The handset of a toy needs eleven keys in one piece, with a click that a child can feel. Everything is measured from the face and centre of its circuit board, 40 x 94 mm.

The cover's inner face is 2 mm above the board and its outer face 4.8 at the rings and 4 at the slots. Its holes are:

- two rings centred 24 mm above and below the middle, radius 10.7 to 17.3, each cut into four by diagonal bars 2.4 mm wide;
- a 13.6 mm round hole in the middle of the lower ring;
- two slots, 11.6 x 5.6 mm, 10 to each side of the middle.

The board has a contact comb under each key, at radius 14 in the rings. A bought carbon pill, 4 x 0.6 mm, must close it. Four 3 mm pegs pass through at 15 to each side, 41.5 up and down, and their shoulders press on the mat.

Keys must not stick. Sweaty hands, indoors; 60,000 a year.

Keys, springs and seal can be one sheet of silicone, pressed in a mould with the carbon pills laid in so that they bond as it cures.

The sheet is 0.8 mm thick. Each key stands on a conical skirt at 45 degrees. Its inside starts on the board, 1.2 mm outside the key's edge; its outside starts on the sheet's upper face, 0.8 mm above the board and 1.1 outside the key. That makes it 0.5 mm thick all round, thin enough to snap through, which is the click. If the outside started on the board, it would have to reach 1.9 mm from the key, and the ring keys stand 3 mm apart, too close for two such reaches. Even with 1.5 mm, the most that there is room for, the skirt would be 0.33 mm thick where it leaves the sheet, 0.17 less than the press can fill. The skirt ends 1.9 mm above the board, just under the cover's inner face.

The pill hangs 1.1 mm over its comb, so that is the travel. The keys stand at least 1.8 mm out of the cover, so they are still 0.7 mm proud when pressed. Each is 0.3 mm smaller all round than its hole.

A closed skirt on a flat board would work against trapped air, or be held down by suction. Under each of the seven rows of keys a channel, 1.5 mm wide and 0.3 deep, runs from edge to edge of the mat and lets the air pass.

CAD program (build123d, mm):

```python
"""Key mat. Each key stands on a conical skirt, which snaps through and brings its carbon pill down on a comb of the board.
The board's face is at y = -8, and the keys point to -y."""

import math
from build123d import *

PIN_DRAFT = 0.7
SHUT_DRAFT = 3.0
SEAM = 90
PEG_D = 3
HANDSET_TOP = 12
KEY_RINGS, KEY_IN, KEY_OUT, KEY_GAP, KEY_MIDDLE, SMALL_KEYS = (-24, 24), 11, 17, 3, 13, (-10, 10)
MAT, HANDSET_BOARD, HANDSET_PEGS = 0.8, (40, 94), [(x, z) for x in (-15, 15) for z in (-41.5, 41.5)]
COMB_Y, KEY_TRAVEL, KEY_SKIRT, PILL, PILL_SUNK = -8, 1.1, (1.2, 1.9), (4, 0.6), 0.2  # the board's face; a skirt's reach round its key if both its sides ran down to that face, inside and outside
AIR_WIDE, AIR_DEEP = 1.5, 0.3  # the air channels under the mat
Y = Vector(0, 1, 0)
SPOT = {"X": lambda u, v, w: Vector(w, u, v), "Y": lambda u, v, w: Vector(u, w, v), "Z": lambda u, v, w: Vector(u, v, w)}
CUT = Mode.SUBTRACT


def sin(a):
    return math.sin(math.radians(a))


def cos(a):
    return math.cos(math.radians(a))


def tan(a):
    return math.tan(math.radians(a))


def turned(axis, u, v, profile):
    """A profile of (diameter, level) pairs, revolved about the line through (u, v). It is closed over the axis."""
    ends = [(0, profile[0][1])] * bool(profile[0][0]) + list(profile) + [(0, profile[-1][1])] * bool(profile[-1][0])
    spots = [SPOT[axis](u + d / 2 * cos(SEAM), v + d / 2 * sin(SEAM), w) for d, w in ends]
    return Solid.revolve(Face(Wire.make_polygon(spots)), 360, Axis(SPOT[axis](u, v, 0), SPOT[axis](0, 0, 1)))


def post(axis, u, v, d, w0, w1, draft=PIN_DRAFT):
    """A round post or hole of diameter d at w0; it narrows toward w1 by the draft (widens, if that is negative)."""
    return turned(axis, u, v, [(d, w0), (d - 2 * abs(w1 - w0) * tan(draft), w1)])


KEY_FACE = -HANDSET_TOP - 0.8
KEY_SPOTS = [
    *(((KEY_IN + KEY_OUT) / 2 * u, z + (KEY_IN + KEY_OUT) / 2 * v) for z in KEY_RINGS for u, v in ((-1, 0), (0, -1), (1, 0), (0, 1))),
    (SMALL_KEYS[0], 0), (0, KEY_RINGS[0]), (SMALL_KEYS[1], 0),
]


def keys(grow, level):
    """The faces of the eleven keys: two rings of four, one in the middle of the lower ring, and two small ones between the rings."""
    with BuildSketch(Plane.XZ.offset(-level)) as sketch:
        with Locations([(0, z) for z in KEY_RINGS]):
            Circle(KEY_OUT + grow)
            Circle(KEY_IN - grow, mode=CUT)
            for turn in (45, -45):
                Rectangle(2 * KEY_OUT + 4, KEY_GAP - 2 * grow, rotation=turn, mode=CUT)
        fillet(sketch.vertices(), 1.2 + grow)
        with Locations((0, KEY_RINGS[0])):
            Circle(KEY_MIDDLE / 2 + grow)
        with Locations([(x, 0) for x in SMALL_KEYS]):
            SlotOverall(11 + 2 * grow, 5 + 2 * grow)
    return sketch.sketch


def key_cones(reach, high, foot=0):
    """Under each key, a cone of 45 degrees that starts so far outside the key, on the board or a foot above it. The reach must stay under half the gap between the ring keys."""
    level = COMB_Y - foot
    return [Solid.make_loft([a.outer_wire(), b.outer_wire()], ruled=True) for a, b in zip(keys(reach, level).faces(), keys(reach - high, level - high).faces())]


# The skirts are 0.5 thick, the least that the press fills. Their outside starts on the sheet, as the ring keys are too close for it to start on the board
(inside, outside), (d, high) = KEY_SKIRT, PILL
with BuildPart() as part:
    with BuildSketch(Plane.XZ.offset(-COMB_Y)):
        RectangleRounded(*HANDSET_BOARD, 6)
        with Locations(HANDSET_PEGS):
            Circle(PEG_D / 2 + 0.05, mode=CUT)
    extrude(amount=MAT)
    add(key_cones(outside - MAT, outside - MAT, MAT))
    extrude(keys(0, COMB_Y - outside), COMB_Y - outside - KEY_FACE + 1.8, -Y)
    add(key_cones(inside, KEY_TRAVEL + high - PILL_SUNK), mode=CUT)
    add([post("Y", x, z, d, COMB_Y, COMB_Y - KEY_TRAVEL - high, 0) for x, z in KEY_SPOTS], mode=CUT)
    # a channel from edge to edge under each row of keys lets the air out and in again
    with BuildSketch(Plane.XZ.offset(-COMB_Y)):
        with Locations(sorted({(0, z) for _, z in KEY_SPOTS})):
            Rectangle(HANDSET_BOARD[0] + 2, AIR_WIDE)
    extrude(amount=AIR_DEEP, taper=SHUT_DRAFT, mode=CUT)

result = part.part
```
